Between a moving carriage plate and the track beam below it there is an open gap on each side, through which grinding dust would reach the guides. This piece closes one side. Measured from the middle of the plate's top side edge, the plate is 20 mm thick and has M4 threads 10 mm down, 127 mm to each side; the beam's shoulder lies 60 mm down and must never be touched; the frames of the bellows stand 155 mm to each side and reach 2 mm further out than the plate. Expect knocks from tools and boots but no steady load. We need 240 a year.

A flat sheet is enough, because the plate's side and the gap lie in one plane. I choose 2 mm stainless: it fills the step to the bellows frames exactly, and it can be scuffed without rusting, so it needs no coating. It is cut by laser and brushed, which also breaks the edges.

The length is 309 mm, which leaves 0.5 mm to each frame, so the skirt can be taken off without moving the bellows. It starts 2 mm below the plate's top and is 56 mm high. Its lower edge therefore runs 2 mm above the beam's shoulder, close enough to keep out most grit and clear of rubbing.

Two 4.5 mm holes take button-head screws. The corners have a 1.5 mm radius.

The model, in CadQuery:

```python
"""Skirt."""

import cadquery as cq

CLEARANCE = {3: 3.4, 4: 4.5, 5: 5.5, 6: 6.6, 8: 9}  # ISO 273, medium
EDGE_BREAK = 0.3  # brushed onto the cut edges of pieces that are too long to tumble
STAND_OFF = 0.5  # between an edge that must not bear and the piece beside it
DECK_L = 310
DECK_T = 20
SKIRT_T, SKIRT_H, SKIRT_DROP, SKIRT_SCREW_Y = 2, 56, 2, 127
SKIRT_L = DECK_L - 2 * STAND_OFF  # it goes in between the two bellows frames

SKIRT_SCREWS = [(y, -DECK_T / 2) for y in (-SKIRT_SCREW_Y, SKIRT_SCREW_Y)]

skirt = (
    cq.Workplane("YZ")
    .center(0, -SKIRT_DROP - SKIRT_H / 2)
    .rect(SKIRT_L, SKIRT_H)
    .extrude(SKIRT_T)
    .edges("|X")
    .fillet(1.5)
    .faces("|X")
    .edges()
    .chamfer(EDGE_BREAK)
)
screw_holes = cq.Workplane("YZ").pushPoints(SKIRT_SCREWS).circle(CLEARANCE[4] / 2).extrude(SKIRT_T)

result = skirt.cut(screw_holes)
```
